- Turns a wiping pad on glass and lets suction air through to the robot's body. Datum: shaft axis, glass z = 0, mm.
- Given steel hub: z = 8.1 to 16, hexagon 14 across flats, round ends 11.2. A screw clamps it lengthways against a bearing.
- Body above: air port 36 to 46 from the axis. Soft felt ring, 97 to 103 across, 3 thick, free face at z = 13; walls beside it reach down to 14.8.
- Pad ring below, pushed on by hand: face at z = 5; collar bore 108.8, 1.6 thick, up to z = 12. Six clips at 60° reach in to 107.6 across and hook at z = 12. Midway between them, six slots 8.3 wide, pointed at the bottom (z = 6.35).
- A ring that isn't fully home must not stay on.
- The cloth's inner face lies at z = 3 and is sucked upward.
- 1.3 N m, 2.0 peak; 33 N upward.
- 60,000 a year.

Air and torque share this wheel. A 1.8 mm plate carries the torque from the hub to a hoop at 27 mm radius. Beyond it there are only twelve spokes, so the body's port stays open. The spokes reach down to z = 5.3 and stop the cloth from being sucked up.

It is ABS, moulded over the steel hub. The hub stands 0.6 mm proud at both ends, so the screw clamps steel and no plastic that could creep.

The top flange runs at z = 13.4 and squeezes the felt by 0.4 mm, 13%.

Six pointed keys, 8 mm wide, find the ring's slots. At 2.0 N m each carries about 6 N. The clips hook over a ledge 108.4 mm across and catch it by 0.4 mm on the radius. Lower down the rim is slimmer than the clips' 107.6 mm. While the keys still stand on the collar, the clips have nothing to hold and the ring drops off.

CAD program (FreeCAD, mm):

```python
"""Cleaning wheel. Its rim is slim where the clips stand while the keys are out of their slots, so a ring that isn't home falls off."""

import math
import FreeCAD as App
import Part
from FreeCAD import Vector

Z_BASE = 16
COVER = 1.8
RIB_DRAFT = 0.6
Z_RING = 5
COLLAR_T = 1.6
Z_COLLAR = 12
WHEEL_R, Z_LEDGE, Z_WHEEL, FLANGE_R, SPOKES, HOOP_R = 54.2, 12, 13.4, 45.5, 12, 26.5
CLIPS = 6
KEY_W = 8
Z_KEY = 6.5
KEY_POINT = 2.2
HUB_L = 7.9
HUB_D = 11.2
HUB_HEX = 14
HUB_STEP = 1.6
HUB_COAT_R = 10
Z_LOWER = Z_BASE
Z_HUB = Z_LOWER - HUB_L

AXIS = Vector(0, 0, 1)


def tan(degrees):
    return math.tan(math.radians(degrees))


def polar(shape, count, start=0):
    """Copies of the shape, evenly spaced about z."""
    return [shape.rotated(Vector(0, 0, 0), AXIS, start + i * 360 / count) for i in range(count)]


def spokes(r0, r1, width, count, z0, z1, angle):
    """Spokes, true at z0, drawn to z1 and narrowing by the angle on their way."""
    wires = []
    for z in (z0, z1):
        inset = abs(z - z0) * tan(angle)
        a, b, half = r0 + inset, r1 - inset, width / 2 - inset
        wires.append(Part.makePolygon([Vector(a, -half, z), Vector(b, -half, z), Vector(b, half, z),
                                       Vector(a, half, z), Vector(a, -half, z)]))
    return polar(Part.makeLoft(wires, True, True), count)


def peg(root, tip, d, angle=RIB_DRAFT):
    """A round boss or cored hole, d across at the tip and wider toward the root."""
    height = abs(tip - root)
    way = Vector(0, 0, math.copysign(1, tip - root))
    return Part.makeCone(d / 2 + height * tan(angle), d / 2, height, Vector(0, 0, root), way)


def turned(points):
    """Revolves the outline of (r, z) points about z."""
    outline = Part.makePolygon([Vector(r, 0, z) for r, z in points + points[:1]])
    return Part.Face(outline).revolve(Vector(0, 0, 0), AXIS, 360)


def hub_outside(z):
    """A hexagon between two round ends, so that the plastic locks it both ways."""
    corner = HUB_HEX / 2 / math.cos(math.radians(30))
    points = [Vector(corner * math.cos(math.radians(60 * i)), corner * math.sin(math.radians(60 * i)), z + HUB_STEP)
              for i in range(6)]
    hexagon = Part.Face(Part.makePolygon(points + points[:1])).extrude(Vector(0, 0, HUB_L - 2 * HUB_STEP))
    hexagon = hexagon.makeFillet(1.5, [e for e in hexagon.Edges if e.BoundBox.ZLength > 1])
    return hexagon.multiFuse([peg(z + HUB_STEP, z, HUB_D, angle=10),
                              peg(z + HUB_L - HUB_STEP, z + HUB_L, HUB_D, angle=10)])


def keys():
    """The wheel's pointed driving keys."""
    half = KEY_W / 2
    side = [(0.5, Z_KEY), (half, Z_KEY + KEY_POINT), (half + 0.04, Z_COLLAR)]
    outline = side + [(-y, z) for y, z in side[::-1]]
    points = [Vector(WHEEL_R - 1.5, y, z) for y, z in outline + outline[:1]]
    key = Part.Face(Part.makePolygon(points)).extrude(Vector(2 * COLLAR_T + 1, 0, 0))
    return polar(key, CLIPS, 180 / CLIPS)


rim, hub, foot, top = WHEEL_R - 2.3, HUB_COAT_R, Z_HUB + 0.6, Z_HUB + HUB_L - 0.6

collar = peg(Z_LEDGE, Z_RING, 2 * (WHEEL_R + COLLAR_T))
parts = [key.common(collar) for key in keys()]
wheel = turned([(rim + 0.1, Z_RING), (WHEEL_R - 0.7, Z_RING), (WHEEL_R - 0.5, Z_LEDGE - 3), (WHEEL_R - 0.02, Z_LEDGE - 1), (WHEEL_R, Z_LEDGE), (WHEEL_R - 1, Z_LEDGE),
                (WHEEL_R - 1, Z_WHEEL), (FLANGE_R, Z_WHEEL), (FLANGE_R, Z_LEDGE - 0.6), (rim, Z_LEDGE - 0.6)])

# A plate carries the torque out to the hoop; beyond it the air passes between the spokes, which hold the cloth down
z_rib = Z_RING + 0.3
inset = (Z_LEDGE - z_rib) * tan(RIB_DRAFT)
parts += spokes(hub - 1, rim + 0.5, COVER, SPOKES, Z_LEDGE, z_rib, RIB_DRAFT)
parts.append(turned([(HOOP_R + inset, z_rib), (HOOP_R + COVER - inset, z_rib), (HOOP_R + COVER, Z_LEDGE), (HOOP_R, Z_LEDGE)]))
parts.append(Part.makeCylinder(HOOP_R + 0.5, COVER, Vector(0, 0, Z_LEDGE - COVER)))

# The steel hub stands proud at both ends, so that the screw clamps no plastic
parts.append(turned([(0, foot), (hub - 0.1, foot), (hub, Z_LEDGE), (hub - 0.1, top), (0, top)]))
wheel = wheel.multiFuse(parts).removeSplitter()

result = wheel.cut(hub_outside(Z_HUB)).removeSplitter()
Part.show(result)
```
